- Oil tank body of a small hydraulic power pack, lying on its side, open at one end.
- Datum: tank axis at the face of the pump's block; z into the tank.
- The mouth slides over a round spigot of 118.7 mm, 10 mm long. An O-ring of 3 mm cord at z = 5 stands out to 120.3 mm before fitting.
- A flange, z = 0 to 3, is welded round the mouth. Its four M6 screws stand 70.7 mm from the axis, with 12 mm washers.
- Pump, strainer and return pipes inside reach 58 mm from the axis, and z = 129.
- A filler neck on top and a drain boss below, both at z = 135, have 19.8 mm spigots and are welded in.
- Holds 1.3 L of mineral oil, vented.
- Room outside: 63 mm from the axis, 200 mm long.
- 1,200 a year.

The contents need 58 mm of radius and there is room for 63 mm outside, so the wall must be thin. I deep draw the shell from 2 mm DC01, 122 mm outside and 164 mm long. A drawn cup has no seam below the oil level, and 1,200 a year can carry the tool. The blank is about 2.5 times the cup's diameter, so it takes more than one draw. The closed end has a 16 mm outside radius.

At 122 mm the shell also leaves 3.7 mm between its wall and the screws' washers for the flange's weld.

That weld pulls the mouth out of round, so the mouth is bored to 119 mm over the first 12 mm afterwards. This leaves 1.5 mm of wall and squeezes the O-ring by about a fifth. A 20° lead-in starts at 121 mm, wider than the ring's 120.3 mm, so the edge can't cut it.

Two 20 mm holes at z = 135 locate neck and boss.

The part in CadQuery (millimetres):

```python
"""Tank shell. The mouth's lead-in starts wider than the O-ring stands on its spigot."""

import math
import cadquery as cq

WELD_GAP = 0.4
TANK_D = 122
TANK_L = 164
TANK_T = 2
TANK_END = 16
FILLER_Z = 135
TANK_BORE, TANK_BORE_L, TANK_LEAD, TANK_LEAD_ANGLE = 119, 12, 1, 20  # turned after welding
NECK_HOLE = 20

TANK_MOUTH = [
    (TANK_BORE / 2 + TANK_LEAD, WELD_GAP),
    (TANK_BORE / 2, WELD_GAP + TANK_LEAD / math.tan(math.radians(TANK_LEAD_ANGLE))),
    (TANK_BORE / 2, TANK_BORE_L),
]

part = (
    cq.Workplane("XY", origin=(0, 0, WELD_GAP))
    .circle(TANK_D / 2)
    .extrude(TANK_L - WELD_GAP)
    .faces(">Z")
    .edges()
    .fillet(TANK_END)
    .faces("<Z")
    .shell(-TANK_T)
)

mouth = (
    cq.Workplane("XZ")
    .polyline([(0, WELD_GAP), *TANK_MOUTH, (0, TANK_BORE_L)])
    .close()
    .revolve(360, (0, 0, 0), (0, 1, 0))
)

neck_hole = (
    cq.Workplane("XZ", origin=(0, 0, FILLER_Z))
    .circle(NECK_HOLE / 2)
    .extrude(TANK_D, both=True)
)

result = part.cut(mouth).cut(neck_hole)
```
